The cover encloses the brushless motor on top of a bioreactor, carries its socket, and must shed the roughly 5 W that the motor loses at top speed. It stands on a 42 mm steel flange, the datum: a 39.9 mm step rises 6 mm from there, with two M3 threads 3 mm up, 40° either side of the rear, and the motor, 40 mm in diameter, fills the height from 6 to 62 mm. Above the motor, a push-pull socket with an M12 x 1 thread and a 14 mm flange faces the rear and reaches 17 mm inward; its eight wires are soldered from above, after which a cap with a 36.1 mm plug 2.5 mm long closes the top. Splashes and 70% ethanol reach it but steam does not, and 200 a year are wanted.

The cover doubles as the motor's heat sink, so it is turned from aluminium and fits closely: a 40.1 mm bore leaves 0.05 mm round the motor, filled with thermal paste. Aluminium also carries heat up past the motor, so the whole 106 cm² of outer wall gives it off, at about 0.05 W/cm². Black paint radiates better than bare metal.

The outside is 42 mm, flush with the flange, which leaves a 0.95 mm wall along the motor. From 62.3 mm up the bore narrows to 36 mm and the wall is 3 mm thick, enough to hold the socket and the pressed-in cap. That step stays 0.3 mm above the motor, so the cover rests on the flange.

The socket sits on a milled spot 15 mm across. It is 1.4 mm deep, just enough for a full flat on the cylinder. The top is open for soldering. Two 3.4 mm holes at the foot take the fixing screws.

CAD program (OpenSCAD, mm):

```openscad
// Motor cover. The motor's heat sink: it slides on over thermal paste. The socket is wired through its open top.

$fn = 180;

TUBE_PLAY = 0.1;
COLUMN_TOP = 82;
MOTOR_FLANGE_T = 3;
MOTOR_Z = 91;
MOTOR_D = 40;
MOTOR_L = 56;
COVER_D = 42;
COVER_H = 82;
COVER_BORE = MOTOR_D + 0.1;
COVER_TOP_BORE = 36;
COVER_CAP_T = 1.5;
COVER_Z = COLUMN_TOP + MOTOR_FLANGE_T;
COVER_WALL = (COVER_D - COVER_BORE) / 2;
COVER_SCREW_CLEAR = 3.4;  // M3
COVER_SCREW_Z = 3;
COVER_SCREW_ANGLES = [-40, 40];
COVER_SOCKET_D = 12;
COVER_SOCKET_Z = 70.5;
COVER_SPOT = [15, 1.4];  // diameter, depth
COVER_L = COVER_H - COVER_CAP_T;
COVER_STEP = MOTOR_Z + MOTOR_L - COVER_Z + 0.3;
eps = 0.01;

module ring(outer, inner, height) {
    difference() {
        cylinder(d = outer, h = height);
        translate([0, 0, -eps])
            cylinder(d = inner, h = height + 2 * eps);
    }
}

module screw_hole() {
    translate([COVER_D / 2 - 2 * COVER_WALL, 0, COVER_SCREW_Z])
        rotate([0, 90, 0])
            cylinder(d = COVER_SCREW_CLEAR, h = 2 * COVER_WALL + eps);
}

// A flat spot on the outside, with the socket's hole through it
module socket_cut() {
    translate([COVER_D / 2 - COVER_SPOT[1], 0, COVER_SOCKET_Z])
        rotate([0, 90, 0]) {
            cylinder(d = COVER_SPOT[0], h = COVER_SPOT[1] + 1);
            translate([0, 0, -COVER_D / 4])
                cylinder(d = COVER_SOCKET_D + TUBE_PLAY, h = COVER_D / 4 + eps);
        }
}

module cover() {
    difference() {
        ring(COVER_D, COVER_TOP_BORE, COVER_L);
        translate([0, 0, -eps])
            cylinder(d = COVER_BORE, h = COVER_STEP + eps);
        for (a = COVER_SCREW_ANGLES)
            rotate([0, 0, a])
                screw_hole();
        socket_cut();
    }
}

cover();
```
